A spring-loaded bar in a drilling spindle pulls the tool holder into its taper. A piston pushes it down to let go.

Heights from the top of the holder's pull stud, tool clamped.

- Four gripper jaws hang on the bar by inward hooks, from 11.5 to 17.5 high, closing to a 10.4 bore. They must be able to tip outward.
- The bar moves 6 down. The last 0.5 must knock the stud loose.
- Spindle bore: 25 up to 19, then 17 up to 28.
- Disc springs, 16.3 bore, stand from 28 to 181. The bar must guide them.
- An M16 x 2 nut sits on them from 181 to 209.
- The piston waits at 216 and travels 11.
- Pull 6.6 kN clamped; piston force up to 15 kN.
- Setting the nut turns the bar with about 10 N m, so the bar must be held from above meanwhile.
- 24 a year.

Three heights fix the length. The lower end sits 5.5 above the stud, so 6 of stroke gives the 0.5 knock. The top ends at 211, where the piston meets it after 5 of free travel. That makes 205.5.

The body is 16 in diameter, which guides the discs with 0.3 play. At the bottom a knob, 15 across and 6 high, carries the hooks under a neck of 10 by 6.5 long, half a millimetre longer than the hooks so they can tip.

That neck is the weak point in tension: 6,600 / 78.5 = 84 MPa. On the top face, chamfered and with a socket in it, about 100 mm² remain, so the piston presses with 150 MPa. 42CrMo4 suits both.

The top 42 are threaded M16. A 6 mm hexagon socket in the end takes a key that holds the bar while the nut turns. Both ends are turned from bright bar and the socket is broached.

CAD program (FreeCAD, mm):

```python
"""Drawbar. A key in its top holds it while the nut squeezes the discs.

It is drawn upward from its lower end, z = 0, which sits 5.5 above the top of the pull stud when a tool is clamped.
SPRING_Z, STUD_TOP_Z, DRAWBAR_Z and DRAWBAR_TOP are heights from the spindle's nose, 100 below the top of the stud.
"""

import math

import FreeCAD as App
import Part
from FreeCAD import Vector

SPRING_Z = 128
SPRING_L = 153
RELEASE_STROKE = 6
KNOCK_OUT = 0.5
STUD_TOP_Z = 100
DRAWBAR_D, KNOB_D, KNOB_L, NECK_D, NECK_L = 16, 15, 6, 10, 6.5
DRAW_SOCKET, DRAW_PILOT = (6, 6), (6.2, 9)  # hexagon socket in the drawbar and its pilot hole: across, depth
DRAW_NUT = (31, 28, 27)
DRAWBAR_Z, DRAWBAR_TOP = STUD_TOP_Z + RELEASE_STROKE - KNOCK_OUT, SPRING_Z + SPRING_L + DRAW_NUT[1] + 2
UP = Vector(0, 0, 1)


def turned(*corners):
    """Revolves corners given as (diameter, z) about z."""
    points = [Vector(d / 2, 0, z) for d, z in corners]
    face = Part.Face(Part.makePolygon(points + points[:1]))
    return face.revolve(Vector(0, 0, 0), UP, 360)


DRAWBAR_L = DRAWBAR_TOP - DRAWBAR_Z
DRAWBAR_OUTSIDE = [(KNOB_D - 2, 0), (KNOB_D, 1), (KNOB_D, KNOB_L), (NECK_D, KNOB_L), (NECK_D, KNOB_L + NECK_L), (DRAWBAR_D, KNOB_L + NECK_L), (DRAWBAR_D, DRAWBAR_L - 1.5), (DRAWBAR_D - 3, DRAWBAR_L)]


def hex_socket(key, top, deep):
    radius = key / math.sqrt(3)
    angles = [math.radians(60 * i) for i in range(6)]
    points = [Vector(radius * math.cos(a), radius * math.sin(a), top - deep) for a in angles]
    return Part.Face(Part.makePolygon(points + points[:1])).extrude(UP * deep)


pilot, floor = DRAW_PILOT[0], DRAWBAR_L - DRAW_PILOT[1]
bar = turned((0, 0), *DRAWBAR_OUTSIDE, (pilot, DRAWBAR_L), (pilot, floor), (0, floor - 0.3 * pilot))
bar = bar.cut(hex_socket(DRAW_SOCKET[0], DRAWBAR_L, DRAW_SOCKET[1]))

result = bar.removeSplitter()
Part.show(result)
```
